Please design the rear half of a delivery robot's base cover; luggage will hit it. Origin on the floor under the robot's middle, x right seen from the front, y rearward, z up.

Outside: 420 wide, corner radius 70, y 0 to 245, z 38 to 267, with a notch round the back and sides at z 194 to 229, in to y 43. The front half meets it at y 0 and brings 15 mm round ears across the joint at z 58 and 206. Steel tabs face it at y 238, tapped M4 at (x, z) ±38, 72 and ±128, 248.

It carries:
- two flush charging bars, 128 × 15 × 4, at z 106 and 134, with 7 mm sleeves at x ±50
- a 60 mm fan at 105, 140, holes 50 square, and a camera, 80 × 18, at 0, 168, screws at ±52; both seat at y 233
- a switch, 19 × 12.7, at -62, 247 and an 8 mm socket at -94, 247
- access to a battery plug at -106, 147 and its breaker at -106, 121, under a 64 × 84 cover at -106, 135 with screws at z 101 and 169
- reach to a pull handle at 0, 66, 32 wide and 12 high, which ends at y 243.

1,000 a year.

Luggage knocks and this many seats call for a tough moulding: PC-ABS, 3 mm thick. Everything faces the rear, so the mould opens along y, the sides have 0.6 degrees of draft, and no slide is needed. Without draft, the edges at z 38 and 267 would rub along 245 mm of steel, so both slope inward by 0.6 degrees too. That takes 2.6 mm off each at the back, and widens the gap to the panels above by as much.

Four wells, 11 mm inside, reach in to the tabs at y 238. Their 2.5 mm floors take the screws, whose heads sink below the face. At the joint a tongue 1.2 to 1.4 mm thick reaches 4 mm into the front half and keeps the edges level; it stops short of the ears, for which the edge has round notches.

The bars lie in pockets 4 mm deep, so they end flush. The wall follows each pocket inward and stays 3 mm thick. Fan and camera sit on bosses that end at y 233, and seven 3 mm slots let the fan breathe. The cover's recess is 5 mm deep, with a 52 × 54 opening to the plug. The opening at the handle is 50 mm wide and runs from z 50 to 94, which gives 22 mm above the handle. A finger needs about 20 to hook behind it, and an opening 38 high, centred on the handle, would leave only 13. A notch at z 194 to 229 is open at the back and both sides and reaches in to y 43. Switch and socket sit above it in a well 18 mm high and 9 deep, whose wall stays 3 mm from the notch's. In a well 22 mm high it would come within 1 mm, and leave the mould a blade of steel too thin to last.

CAD program (FreeCAD, mm):

```python
"""Rear shell."""

import FreeCAD as App
import Part
from FreeCAD import Vector
from math import radians, sqrt, tan

WIDTH = 420
DEPTH = 490
CORNER_R = 70
SIDE_X = WIDTH / 2
REAR_Y = DEPTH / 2
WALL = 3
THIN_WALL = 2.5
DRAFT = 0.6
SEAM_GAP = 0.5
SLOPE = tan(radians(DRAFT))
SIDES = (1, -1)
BOSS_D, PILOT_D = 7, 2.3  # for 2.9 thread-forming screws
BIG_BOSS_D, BIG_PILOT_D = 8, 2.8  # for 3.5 thread-forming screws
CLEAR = {3: 3.4, 4: 4.5, 5: 5.5, 6: 6.6, 8: 9}
SKIRT_Z, SKIRT_R, BASE_TOP = 38, 2, 267
NOTCH_Y, NOTCH_Z0, NOTCH_Z1 = 43, 194, 229
SEAM_SCREW_Z = (58, 206)
SEAM_EAR_D = 15
LAP_L, LAP_T = 4, 1.4  # the rear shell's tongue
TAB_Y = 238
TAB_X = 38
TAB_Z = 72
TOP_TAB_X = 128
TOP_TAB_Z = 248
CONTACT_W = 130
CONTACT_H = 16
CONTACT_T = 4
CONTACT_Z = (106, 134)
CONTACT_SCREW_X = 50
SLEEVE_D = 7
FAN_X = 105
FAN_Z = 140
FAN_PITCH = 50
FAN_Y = 233
HATCH_X, HATCH_Y, HATCH_Z, HATCH_W, HATCH_H, HATCH_SCREW_Z = -106, 240, 135, 64, 84, 34
CAMERA_Z, CAMERA_W, CAMERA_H, CAMERA_SCREW_X = 168, 80, 18, 52
SWITCH_X, SOCKET_X, SWITCH_Y, SWITCH_Z, SWITCH_WELL_X, SWITCH_WELL_W, SWITCH_WELL_H = -62, -94, 236, 247, -76, 64, 18  # leaves the mould 3 mm of steel above the notch
RELEASE_Z = 66
RELEASE_OPENING, RELEASE_RISE = (50, 44), 6  # set higher than the handle, for a finger to hook over it


def grid(centre, pitch):
    """Four points round a centre."""
    return [(centre[0] + a * pitch[0] / 2, centre[1] + b * pitch[1] / 2) for a in SIDES for b in SIDES]


def upright(points, z, height):
    """Prism that stands at z, from a section in x and y."""
    corners = [Vector(x, y, z) for x, y in points]
    return Part.Face(Part.makePolygon(corners + corners[:1])).extrude(Vector(0, 0, height))


def across(points):
    """Prism across the whole width, from a section in y and z."""
    corners = [Vector(-WIDTH, y, z) for y, z in points]
    return Part.Face(Part.makePolygon(corners + corners[:1])).extrude(Vector(2 * WIDTH, 0, 0))


def pegs(points, d, y, depth, draft=0):
    """Round pegs at points in x and z, from y forward; draft narrows them on the way."""
    forward = Vector(0, -1, 0)
    if draft:
        end_r = d / 2 - depth * tan(radians(draft))
        return [Part.makeCone(d / 2, end_r, depth, Vector(x, y, z), forward) for x, z in points]
    return [Part.makeCylinder(d / 2, depth, Vector(x, y, z), forward) for x, z in points]


def oblong(centre, w, h, radius, y):
    """Wire of a rounded rectangle in x and z, or of a slot if the radius takes up the height."""
    def at(u, v):
        return Vector(centre[0] + u, y, centre[1] + v)

    a, b = w / 2, h / 2
    if radius >= b:
        i = a - b
        curves = [
            Part.LineSegment(at(-i, -b), at(i, -b)),
            Part.Arc(at(i, -b), at(a, 0), at(i, b)),
            Part.LineSegment(at(i, b), at(-i, b)),
            Part.Arc(at(-i, b), at(-a, 0), at(-i, -b)),
        ]
    else:
        i, j = a - radius, b - radius
        k = radius * sqrt(0.5)
        curves = [
            Part.LineSegment(at(-i, -b), at(i, -b)),
            Part.Arc(at(i, -b), at(i + k, -j - k), at(a, -j)),
            Part.LineSegment(at(a, -j), at(a, j)),
            Part.Arc(at(a, j), at(i + k, j + k), at(i, b)),
            Part.LineSegment(at(i, b), at(-i, b)),
            Part.Arc(at(-i, b), at(-i - k, j + k), at(-a, j)),
            Part.LineSegment(at(-a, j), at(-a, -j)),
            Part.Arc(at(-a, -j), at(-i - k, -j - k), at(-i, -b)),
        ]
    return Part.Wire([curve.toShape() for curve in curves])


def oblongs(points, w, h, radius, y, depth, draft=0):
    """Oblong blocks at points in x and z, from y forward; draft narrows them on the way."""
    blocks = []
    for point in points:
        wire = oblong(point, w, h, radius, y)
        if draft:
            d = depth * tan(radians(draft))
            end = oblong(point, w - 2 * d, h - 2 * d, radius - d, y - depth)
            blocks.append(Part.makeLoft([wire, end], True, True))
        else:
            blocks.append(Part.Face(wire).extrude(Vector(0, -depth, 0)))
    return blocks


def base_block(inset):
    """Rear half of the base as a solid with a rounded skirt and draft on its lower and upper edges; with an inset, the room in it, open above and below."""
    past = 60
    end, start = REAR_Y - inset, -5 if inset else SEAM_GAP / 2
    near, far = (SIDE_X - inset - SLOPE * y for y in (start, end))
    block = upright([(near, start), (far, end), (-far, end), (-near, start)], SKIRT_Z - past, BASE_TOP - SKIRT_Z + 2 * past)
    corners = [e for e in block.Edges if e.BoundBox.YMin > end - 1 and e.BoundBox.ZLength > 1]
    block = block.makeFillet(CORNER_R - inset, corners)
    if not inset:
        (y0, rise0), (y1, rise1) = [(y, SLOPE * (y - SEAM_GAP / 2)) for y in (-past, REAR_Y + past)]
        section = [(y0, SKIRT_Z + rise0), (y1, SKIRT_Z + rise1), (y1, BASE_TOP - rise1), (y0, BASE_TOP - rise0)]
        block = block.common(across(section))
        bottom = min(block.Faces, key=lambda f: f.CenterOfMass.z)
        block = block.makeFillet(SKIRT_R, [e for e in bottom.Edges if abs(e.CenterOfMass.y) > SEAM_GAP])
    return block


def seam_lap():
    """The rear shell's tongue."""
    inner, root = SIDE_X - WALL, SEAM_GAP / 2
    section = [(inner, root), (inner, -LAP_L), (inner + LAP_T - 0.2, -LAP_L), (inner + LAP_T, root)]
    w, h = 4 * LAP_L, SEAM_EAR_D + 2
    gaps = [Part.makeBox(2 * WIDTH, w, h, Vector(-WIDTH, -w / 2, z - h / 2)) for z in SEAM_SCREW_Z]
    return [upright([(s * x, y) for x, y in section], SKIRT_Z, BASE_TOP - SKIRT_Z).cut(gaps) for s in SIDES]


def tab_holes():
    return [(s * TAB_X, TAB_Z) for s in SIDES]


def shell_screws():
    return tab_holes() + [(s * TOP_TAB_X, TOP_TAB_Z) for s in SIDES]


def rear_wells(points, d, end):
    return pegs(points, d, REAR_Y, REAR_Y - end, 1.5)


def rear_body(inset=0):
    mouth, fall = REAR_Y + 1, (REAR_Y - NOTCH_Y) * SLOPE
    notch = across([(mouth, NOTCH_Z0 - inset), (NOTCH_Y - inset, NOTCH_Z0 + fall - inset),
                    (NOTCH_Y - inset, NOTCH_Z1 - fall + inset), (mouth, NOTCH_Z1 + inset)])
    y = REAR_Y - inset
    wells = oblongs([(0, z) for z in CONTACT_Z], CONTACT_W + 0.6 + 2 * inset, CONTACT_H + 0.6 + 2 * inset, 2 + inset, y, CONTACT_T, 1)
    wells += oblongs([(HATCH_X, HATCH_Z)], HATCH_W + 0.6 + 2 * inset, HATCH_H + 0.6 + 2 * inset, 6 + inset, y, REAR_Y - HATCH_Y, 1)
    wells += oblongs([(SWITCH_WELL_X, SWITCH_Z)], SWITCH_WELL_W + 2 * inset, SWITCH_WELL_H + 2 * inset, 4 + inset, y, REAR_Y - SWITCH_Y, 2)
    return base_block(inset).cut(notch).cut(wells)


def contact_screws():
    return [(s * CONTACT_SCREW_X, z) for z in CONTACT_Z for s in SIDES]


def hatch_screws():
    return [(HATCH_X, HATCH_Z + k * HATCH_SCREW_Z) for k in SIDES]


def camera_screws():
    return [(s * CAMERA_SCREW_X, CAMERA_Z) for s in SIDES]


def make_rear_shell():
    fan_screws = grid((FAN_X, FAN_Z), (FAN_PITCH, FAN_PITCH))
    shell = rear_body().cut(rear_body(WALL))
    shell = shell.cut([Part.makeCylinder((SEAM_EAR_D + SEAM_GAP) / 2, 2 * WIDTH, Vector(-WIDTH, 0, z), Vector(1, 0, 0))
                       for z in SEAM_SCREW_Z])
    shell = shell.fuse(seam_lap()).removeSplitter()

    # Bosses and openings of the rear face
    root = REAR_Y - 2
    bosses = rear_wells(shell_screws(), 16, TAB_Y)
    bosses += pegs(fan_screws, BIG_BOSS_D, root, root - FAN_Y, DRAFT)
    bosses += pegs(camera_screws(), BOSS_D, root, root - FAN_Y, DRAFT)
    bosses += pegs(hatch_screws(), BOSS_D, HATCH_Y - 1, 8, DRAFT)
    shell = shell.fuse(bosses).removeSplitter()

    shell = shell.cut(rear_wells(shell_screws(), 11, TAB_Y + THIN_WALL))
    holes = pegs(shell_screws(), CLEAR[4], REAR_Y, REAR_Y - TAB_Y)
    holes += pegs(fan_screws, BIG_PILOT_D, root, root - FAN_Y)
    holes += pegs(camera_screws(), PILOT_D, root, root - FAN_Y)
    holes += pegs(hatch_screws(), PILOT_D, REAR_Y, 15)
    shell = shell.cut(holes)

    openings = oblongs([(HATCH_X, HATCH_Z)], HATCH_W - 12, 2 * HATCH_SCREW_Z - 14, 4, REAR_Y, REAR_Y - HATCH_Y + WALL)
    openings += oblongs([(FAN_X, FAN_Z + 6 * k) for k in range(-3, 4)], 40, 3, 3, REAR_Y, WALL)
    openings += oblongs([(0, CAMERA_Z)], CAMERA_W + 0.6, CAMERA_H + 0.6, CAMERA_H, REAR_Y, WALL)
    openings.append(Part.makeBox(19.2, WALL, 12.9, Vector(SWITCH_X - 19.2 / 2, SWITCH_Y - WALL, SWITCH_Z - 12.9 / 2)))
    openings += pegs([(SOCKET_X, SWITCH_Z)], 8.2, SWITCH_Y, WALL)
    openings += oblongs([(0, RELEASE_Z + RELEASE_RISE)], *RELEASE_OPENING, 8, REAR_Y, WALL)
    openings += pegs(contact_screws(), SLEEVE_D + 0.2, REAR_Y, 3 * WALL)
    return shell.cut(openings).removeSplitter()


result = make_rear_shell()
Part.show(result)
```
